Design the link between a robot's shoulder and elbow. The two axes are parallel and 770 mm apart.

The link bolts to two reducer outputs, both on its inner side. The shoulder's is 160 mm across, with twelve M10: nine at 66 mm radius and three at 45, in three clusters. The elbow's is 126 mm across, 25 mm further out, with eight M10 on a 104 mm circle. Midway between its clusters the shoulder's output has two 10 mm pin holes at 66 mm radius. Both reducers are greased through the link: the shoulder's by its 42 mm bore and a hole at 68 mm radius, the elbow's by two holes at 54 mm radius. Round the outputs stand the reducers' cases, 186 and 146 mm across, which end 6 mm short of the output faces; their flanges, 222 and 176 mm across, end 38 and 25 mm short. Cables enter the elbow through its middle, in a steel tube with a 66 mm seat.

A cable bundle runs up the link. It comes in near the shoulder on the outer side and leaves near the elbow. Fixed stops lie 132 mm from the shoulder axis and 116 mm from the elbow axis; the link must strike them just past its travel. The shoulder turns 250°, and its stop fills about 60° of the circle, opposite mid-travel; the elbow turns 210°, between two 28 mm buffers 87° apart. The shoulder's stop lies 46 to 66 mm inward of the output face, the elbow's buffers 42 to 56 mm. In an overrun the shoulder's stop pushes back with up to 75 kN.

Peak torque is 3,000 N·m at the shoulder and 800 at the elbow. The shoulder drive has to lift this link, so keep it light. 400 a year.

Weight, and a hollow for the cables, lead to an aluminium casting: A356-T6, sand cast round one core, because 400 a year does not pay for a die.

The shank is a box with 10 mm walls. The core stands in two windows, 72 mm wide, through which the cables also pass. Between them 252 mm of the box stays closed, which keeps it stiff in twist. Taken as 135 × 85 mm, with a window cut out of one wall, its section modulus is 132 cm³, so 3,000 N·m gives 23 MPa. An overrun into the shoulder's stop gives more: 75 kN × 132 mm = 9,900 N·m, or 75 MPa, still under half of the 165 MPa at which A356-T6 yields.

The shoulder hub holds by friction, with screws of class 12.9: 0.15 × 45 kN × (9×66 + 3×45) mm = 4,900 N·m. Its screw seats are 22 mm wide for hardened washers, since bare heads would press too hard on aluminium. Two 10 mm pin holes back the joint up.

Cast lugs on the inner side of both hubs meet the stops. Ribs across the windows carry the cable clamps.

CAD program (build123d, mm):

```python
"""Upper arm. The origin is on the shoulder axis (J2), 133 mm inward of the reducer's output face there; Y points outward, Z to the elbow (J3)."""

import math
from collections import namedtuple
from functools import cache
from build123d import *

SHOULDER = (150, 525)
UPPER_ARM = 770
PITCH = {3: 0.5, 4: 0.7, 5: 0.8, 6: 1, 8: 1.25, 10: 1.5, 12: 1.75, 16: 2}
TAP_DRILL = {3: 2.5, 4: 3.3, 5: 4.2, 6: 5, 8: 6.8, 10: 8.5, 12: 10.2, 16: 14}
CLEARANCE = {3: 3.4, 4: 4.5, 5: 5.5, 6: 6.6, 8: 9, 10: 11, 12: 13.5, 16: 18}
COUNTERBORE = {3: 6.5, 4: 8, 5: 9.5, 6: 11, 8: 14.5, 10: 17.5, 12: 20, 16: 30}
DRILL_POINT = 0.18
DRAFT = 0.02
STOCK = 3  # on the faces of a casting that are machined
LEAD_IN = 0.5
MARK_WIDTH, MARK_DEPTH = 2, 2  # zero marks: two grooves stand in line across each joint when it is at 0
Reducer = namedtuple("Reducer", "flange_d flange pilot_d pilot nose carrier_d output bore screw sunk case_holes output_screw output_holes grease_holes")
CUT, KEEP = Mode.SUBTRACT, Mode.INTERSECT
CENTRE = ((0, 0),)


def spot(axis, w, u=0, v=0):
    return Vector({"X": (w, u, v), "Y": (u, w, v), "Z": (u, v, w)}[axis])


def polar(r, angle, centre=(0, 0)):
    return centre[0] + r * math.cos(math.radians(angle)), centre[1] + r * math.sin(math.radians(angle))


def bearing_of(a, b):
    return math.degrees(math.atan2(b[1] - a[1], b[0] - a[0]))


def ring(d, count, start=0, centre=(0, 0)):
    return [polar(d / 2, start + 360 * k / count, centre) for k in range(count)]


def grid(us, vs):
    return [(u, v) for u in us for v in vs]


def shifted(points, by):
    return [(u + by[0], v + by[1]) for u, v in points]


def corners(*points):
    """An outline from an anticlockwise polygon (u, v, radius), as circles (u, v, r); r is negative in a hollow corner."""
    circles = []
    for a, b, c in zip(points[-1:] + points[:-1], points, points[1:] + points[:1]):
        turn = (bearing_of(b, c) - bearing_of(a, b) + 180) % 360 - 180
        r = math.copysign(b[2], turn)
        circles.append((*polar(r / math.cos(math.radians(turn / 2)), bearing_of(a, b) + turn / 2 + 90, b), r))
    return circles


def oblong(u0, u1, v0, v1, r):
    return corners((u0, v0, r), (u1, v0, r), (u1, v1, r), (u0, v1, r))


def mark(near, far, angle, centre=(0, 0)):
    return [(*polar(r, angle, centre), MARK_WIDTH / 2) for r in (near, far)]


def inset(circles, by):
    return [(u, v, r - by) for u, v, r in circles]


def flank(a, b):
    """The outward direction of the straight that runs from circle a to circle b."""
    return bearing_of(a, b) - math.degrees(math.acos((a[2] - b[2]) / math.dist(a[:2], b[:2])))


def arcs(circles):
    """Start, middle and end of the arc that the outline makes on each of its circles."""
    found = []
    for a, b, c in zip(circles[-1:] + circles[:-1], circles, circles[1:] + circles[:1]):
        sweep_angle = (flank(b, c) - flank(a, b)) % math.copysign(360, b[2])
        found.append([polar(b[2], flank(a, b) + sweep_angle * t, b) for t in (0, 0.5, 1)])
    return found


def profile(axis, w, circles):
    bows = [[spot(axis, w, *p) for p in arc] for arc in arcs(circles)]
    return Face(Wire([edge for a, b in zip(bows, bows[1:] + bows[:1]) for edge in (Edge.make_three_point_arc(*a), Edge.make_line(a[2], b[0]))]))


def slab(axis, circles, a, b, mode=Mode.ADD):
    """A rounded outline, extruded from a to b."""
    extrude(profile(axis, a, circles), abs(b - a), dir=spot(axis, b - a).normalized(), mode=mode)


def brick(x0, x1, y0, y1, z0, z1, mode=Mode.ADD):
    with Locations(((x0 + x1) / 2, (y0 + y1) / 2, (z0 + z1) / 2)):
        Box(abs(x1 - x0), abs(y1 - y0), abs(z1 - z0), mode=mode)


def between(a, b, t):
    """The level that lies the share t of the way from level a to level b."""
    return a[0] + (b[0] - a[0]) * t, [tuple(p + (q - p) * t for p, q in zip(c, d)) for c, d in zip(a[1], b[1])]


def tapered(axis, *levels, mode=Mode.ADD):
    """A loft through levels (w, outline) or (w, outline, blend). A blend rounds the crease there over that length; at an end it rounds the edge."""
    runs = []
    for k, (w, circles, *blend) in enumerate(levels):
        here = (w, circles)
        if not blend or not blend[0]:
            runs.append([here])
            continue
        a, b = [between(here, levels[n], blend[0] / abs(levels[n][0] - w)) if 0 <= n < len(levels) else (w, inset(circles, blend[0])) for n in (k - 1, k + 1)]
        runs.append([a, between(here, between(a, b, 0.5), 0.56), b])
    wires = [[profile(axis, *step).outer_wire() for step in run] for run in runs]
    spans = [run for run in wires if len(run) > 1] + [[a[-1], b[0]] for a, b in zip(wires, wires[1:])]
    skin = [Face(wires[0][0]), *(face for span in spans for face in Shell.make_loft(span, len(span) == 2).faces()), Face(wires[-1][-1])]
    add(Solid(Shell(skin)), mode=mode)


def drafted(axis, circles, a, b, parting, edges=(0, 0), slope=DRAFT, mode=Mode.ADD):
    """An outline, true at the parting, that leans in toward a and b, where its edges may be rounded."""
    steps = [(a, edges[0]), *[(parting, 0)] * (min(a, b) < parting < max(a, b)), (b, edges[1])]
    tapered(axis, *[(w, inset(circles, slope * abs(w - parting)), blend) for w, blend in steps], mode=mode)


def turned(axis, points, at=CENTRE, mode=Mode.ADD):
    """A section of points (diameter, w) or (diameter, w, radius), revolved about the axis at each place."""
    section = Face(Wire.make_polygon([spot(axis, w, d / 2) for d, w, *_ in points]))
    for d, w, radius in (p for p in points if len(p) == 3):
        section = section.fillet_2d(radius, section.vertices().sort_by_distance(spot(axis, w, d / 2))[:1])
    with Locations([spot(axis, 0, *p) for p in at]):
        add(Solid.revolve(section, 360, Axis((0, 0, 0), spot(axis, 1))), mode=mode)


def rod(axis, d, a, b, at=CENTRE, mode=Mode.ADD):
    turned(axis, [(0, a), (d, a), (d, b), (0, b)], at, mode)


def bore(axis, d, a, b, at=CENTRE):
    rod(axis, d, a, b, at, CUT)


def seat(axis, d, mouth, floor, at=CENTRE):
    """A fitting bore with a lead-in chamfer."""
    lead = math.copysign(LEAD_IN, floor - mouth)
    turned(axis, [(0, mouth), (d + 2 * LEAD_IN, mouth), (d, mouth + lead), (d, floor), (0, floor)], at, CUT)


def tapped(axis, m, mouth, end, at):
    """A blind thread, with its core hole three pitches deeper."""
    core, way = TAP_DRILL[m], math.copysign(1, end - mouth)
    floor = end + way * 3 * PITCH[m]
    turned(axis, [(0, mouth), (m, mouth), (m, end), (core, end), (core, floor), (0, floor + way * DRILL_POINT * core)], at, CUT)


def counterbored(axis, m, mouth, under_head, end, at, wide=None):
    wide = wide or COUNTERBORE[m]
    turned(axis, [(0, mouth), (wide, mouth), (wide, under_head), (CLEARANCE[m], under_head), (CLEARANCE[m], end), (0, end)], at, CUT)


J2_CLUSTERS = [polar(r, a + turn) for a in (30, 150, 270) for r, turn in ((66, -18.5), (66, 0), (66, 18.5), (45, 0))]
HUB_DOWEL, HUB_DOWELS = (10, 28), [polar(66, a) for a in (90, 210)]  # spring pins, which give way to the pilot and back up the 4900 N m that the J2 hub holds by friction
J2_REDUCER = Reducer(222, 30, 186, 20, 32, 160, 68, 42, 8, 9, ring(204, 12, 10), 10, J2_CLUSTERS, [polar(68, 213)])
J3_REDUCER = Reducer(176, 29, 146, 10, 19, 126, 54, 66, 6, 7, ring(161, 12, 15), 10, ring(104, 8), ring(108, 2, -22.5))
O_RING_CORD = 2
FACE_RINGS, GREASE_RING, RING_RECESS = {"J1": 86, "J2": 50, "J3": 74}, 10, 1.5  # O-rings on a carrier's face, round its bore and each grease hole
RING_GRIP = 0.2  # a recess is so much smaller than its ring, which stays in while the link is offered up
J2_FACE = 65
ELBOW_HUB = (0, UPPER_ARM)
ARM_OUTLINE = [(0, 0, 118), (680, 350, -600), (380, 595, -300), (*ELBOW_HUB, 94), (-368, 600, -300), (-668, 330, -600)]
ARM_CROWN = [(0, 0, 78), (652, 330, -600), (352, 600, -300), (*ELBOW_HUB, 84), (-357, 600, -300), (-657, 310, -600)]
ARM_PARTING, ARM_LAND = 146, 190
SHOULDER_HUB_Y, ELBOW_HUB_Y, SHOULDER_BOSS, ELBOW_BOSS = (96, 163), (134, 188), (164, 172), (134, 193)
HUB_FACINGS = ((240, 98), (196, 136))  # diameter and face: each hub is milled 3 clear of its reducer's case
HUB_PAD, HUB_PAD_TOP, HUB_NOTCH, HUB_NOTCH_FLOOR = [(0, 28, 12), (0, 84, 44)], 177, oblong(94, 140, -26, 26, 6), 150
ARM_SIDE = corners((SHOULDER_HUB_Y[0], -130, 2), (SHOULDER_HUB_Y[1], -130, 2), (SHOULDER_HUB_Y[1], 40, 100), (180, 200, 100), (180, 640, 100), (ELBOW_HUB_Y[1], 690, 100),
                   (ELBOW_HUB_Y[1], 880, 2), (ELBOW_HUB_Y[0], 880, 2), (ELBOW_HUB_Y[0], 667, 8), (108, 627, 60), (70, 150, 25), (SHOULDER_HUB_Y[0], 114, 4))
ARM_WALL = 10
ARM_ROOM = corners((106, 124, 8), (161, 124, 8), (170, 200, 100), (170, 668, 8), (145, 668, 8), (118, 624, 50), (80, 156, 15))
ARM_WINDOWS = [oblong(-36, 36, 136, 290, 12), oblong(-36, 36, 542, 664, 12)]  # between them the arm is a closed box
ARM_DUCT = oblong(-30, 30, 270, 565, 6)
ARM_COVER = oblong(-51, 51, 185, 605, 6)
ARM_COVER_SCREWS, JOGGLE_SCREWS, BRACKET_SCREWS = [[(side * 43.5, z) for side, z in places] for places in (((-1, 262), (1, 262), (-1, 592)), grid((-1, 1), [200]), grid([1], (560, 592)))]
ARM_RIBS, ARM_RIB_TOP, RIB = (250, 570), 143, 16
J2_PLUGS = [(0, 0), *[(-u, v) for u, v in J2_REDUCER.grease_holes]]
J3_PLUGS = [(u, UPPER_ARM - v) for u, v in J3_REDUCER.grease_holes]
CLAMP_SCREWS = (-26, 26)
RIB_SCREWS = [*grid(CLAMP_SCREWS, ARM_RIBS[:1]), (-29, ARM_RIBS[1])]
RIB_SEATS, ARM_EARTH = [oblong(-35, 35, 232, 285, 8.5), oblong(-35, 35, 552, 588, 8.5)], (22, 271)
HUB_SCREW_SEAT, J3_SCREW_SEAT, WASHER_SPOT = SHOULDER_BOSS[1] - 2, ELBOW_BOSS[1] - 12, 22
STOP_LUGS = (((0, 0), 90, 24, (122, 150), 69), (ELBOW_HUB, 270, 23, (102, 134), 107))
J3_FACE = 104
J2_MARKS = mark(120, 145, 0, SHOULDER), mark(112, 119, 0)
J3_MARKS = mark(91, 102, 180), mark(88, 96, 180, ELBOW_HUB)
GUARD_SEATS = {"J1": 62, "J3": 66, "J4": 38}


def ring_recess(axis, size, face, way, at=CENTRE):
    """The seat of an O-ring of that bore in a flat face."""
    bore(axis, size + 2 * O_RING_CORD - RING_GRIP, face, face + way * RING_RECESS, at)


def zero_mark(axis, outline, face, way):
    slab(axis, outline, face, face + way * MARK_DEPTH, CUT)


def grease_port(axis, mouth, face, end, at):
    """A spot face, an M6 thread and the passage behind it."""
    thread_end = face + math.copysign(10, end - face)
    turned(axis, [(0, mouth), (14, mouth), (14, face), (6, face), (6, thread_end), (TAP_DRILL[6], thread_end), (TAP_DRILL[6], end), (0, end)], at, CUT)


@cache
def arm_outside():
    with BuildPart() as body:
        tapered("Y", (60, inset(ARM_OUTLINE, 3)), (ARM_PARTING, ARM_OUTLINE), (ARM_PARTING + 8, inset(ARM_OUTLINE, 0.3), 4), (ARM_LAND, ARM_CROWN))
        slab("X", ARM_SIDE, -200, 200, KEEP)
        turned("Y", [(0, 180), (ELBOW_BOSS[0] + 4, 180), (ELBOW_BOSS[0], ELBOW_BOSS[1] + STOCK), (0, ELBOW_BOSS[1] + STOCK)], [ELBOW_HUB])
        turned("Y", [(0, 160), (SHOULDER_BOSS[0] + 4, 160), (*SHOULDER_BOSS, 3), (0, SHOULDER_BOSS[1])])
        drafted("Y", HUB_PAD, 164, HUB_PAD_TOP, 164, (0, 3), 0.07)
        drafted("Y", HUB_NOTCH, HUB_NOTCH_FLOOR, ARM_LAND, HUB_NOTCH_FLOOR, slope=-0.1, mode=CUT)
        drafted("Y", inset(ARM_COVER, -2), 172, ARM_LAND + STOCK, 172, slope=0.07)
        for hub, toward, half, (near, far), face in STOP_LUGS:
            points = ((near, -half, 3), (far, -half, 3), (far + 8, 0, 60), (far, half, 3), (near, half, 3), (near / math.cos(math.radians(half)), 0, near - 12))
            drafted("Y", corners(*[(*polar(r, toward + turn, hub), blend) for r, turn, blend in points]), face, face + 32, face + 32, slope=0.03)
    return body.part


@cache
def arm_room():
    with BuildPart() as room:
        tapered("Y", (60, inset(ARM_OUTLINE, ARM_WALL + 3)), (ARM_PARTING + 4, inset(ARM_OUTLINE, ARM_WALL)), (ARM_LAND - 4, inset(ARM_CROWN, ARM_WALL)))
        slab("X", ARM_ROOM, -200, 200, KEEP)
        slab("Y", ARM_DUCT, 150, ARM_LAND - ARM_WALL)
        for window in ARM_WINDOWS:
            slab("Y", window, 150, ARM_LAND + STOCK + 1)
        slab("Y", [(ARM_EARTH[0], ARM_RIBS[0], 7), (*ARM_EARTH, 9)], 50, ARM_RIB_TOP + 2, CUT)
        for z in ARM_RIBS:
            brick(-120, 120, 50, ARM_RIB_TOP + 2, z - RIB / 2, z + RIB / 2, CUT)
    return room.part


j2_floor, j3_floor, boss = J2_FACE + J2_REDUCER.output, J3_FACE + J3_REDUCER.output, ELBOW_BOSS[1]
with BuildPart() as piece:
    add(arm_outside())
    add(arm_room(), mode=CUT)
    brick(-100, 100, ARM_LAND, 200, 150, 640, CUT)
    brick(-100, 100, boss, 200, 680, 880, CUT)
    for joint, unit, at, (facing, face), floor, plugs, marks in (("J2", J2_REDUCER, (0, 0), HUB_FACINGS[0], j2_floor, J2_PLUGS[1:], J2_MARKS),
                                                                 ("J3", J3_REDUCER, ELBOW_HUB, HUB_FACINGS[1], j3_floor, J3_PLUGS, J3_MARKS)):
        bore("Y", facing, face - 10, face, [at])
        bore("Y", unit.pilot_d + 6, face, floor - 3, [at])
        seat("Y", unit.carrier_d, floor - 3, floor, [at])
        ring_recess("Y", FACE_RINGS[joint], floor, 1, [at])
        ring_recess("Y", GREASE_RING, floor, 1, plugs)
        zero_mark("Y", marks[1], face, 1)
    counterbored("Y", 10, SHOULDER_BOSS[1] + 1, HUB_SCREW_SEAT, j2_floor, J2_CLUSTERS, WASHER_SPOT)
    bore("Y", HUB_DOWEL[0], j2_floor, j2_floor + HUB_DOWEL[1] / 2 + 2, HUB_DOWELS)
    bore("Y", COUNTERBORE[10], HUB_SCREW_SEAT, SHOULDER_BOSS[1] + 1, J2_PLUGS)
    bore("Y", 10, HUB_SCREW_SEAT - 16, HUB_SCREW_SEAT, J2_PLUGS)
    bore("Y", TAP_DRILL[10], j2_floor, HUB_SCREW_SEAT, J2_PLUGS)
    counterbored("Y", 10, boss, J3_SCREW_SEAT, j3_floor, shifted(J3_REDUCER.output_holes, ELBOW_HUB), WASHER_SPOT - 1)
    grease_port("Y", boss, boss - 5, j3_floor, J3_PLUGS)
    bore("Y", 71, boss - 4, boss, [ELBOW_HUB])
    seat("Y", GUARD_SEATS["J3"], boss - 4, j3_floor, [ELBOW_HUB])
    tapped("Y", 5, ARM_LAND, ARM_LAND - 14, ARM_COVER_SCREWS + JOGGLE_SCREWS + BRACKET_SCREWS)
    for rib_seat in RIB_SEATS:
        slab("Y", rib_seat, ARM_RIB_TOP, ARM_RIB_TOP + 3, CUT)
    tapped("Y", 5, ARM_RIB_TOP, ARM_RIB_TOP - 11, [*RIB_SCREWS, ARM_EARTH])

result = piece.part
```
